A steel rail that guides the hoses of a robot arm stands 25 mm above a milled pad on the aluminium elbow casting. Two spacers, 30 mm apart, bridge that gap; an M5 screw runs down through the rail and each spacer into the pad, and may clamp it with up to 10 kN. The pad is 30 mm long in the direction of the rail, coolant mist is usual, and each robot takes two, or 2,000 a year.

Nothing but compression and a clear way for the screw is asked, so each post is a plain tube with square ends, 25 mm long. It is 16 mm outside, which sits well within the 30 mm pad and gives the rail a broad footing. The bore is 7 mm, so the long M5 screw finds its way through easily.

With 0.5 mm chamfers the end faces have about 126 mm². At 10 kN that is 79 MPa, a third of what 6061-T6 bears. I choose aluminium because it stands on an aluminium casting in coolant mist, where a bare steel foot would rust. The posts are turned from tube, so both ends come out parallel and there's little to drill.

CAD program (CadQuery, mm):

```python
"""Rail post."""

import cadquery as cq

LEAD_IN = 0.5
CASE_TOP = 273
RAIL_TOP = 338
RAIL_HEIGHT = 40
RAIL_UNDER = RAIL_TOP - RAIL_HEIGHT

result = (
    cq.Workplane("XY")
    .circle(16 / 2)
    .circle(7 / 2)
    .extrude(RAIL_UNDER - CASE_TOP)
    .faces("<Z or >Z")
    .edges()
    .chamfer(LEAD_IN)
)
```
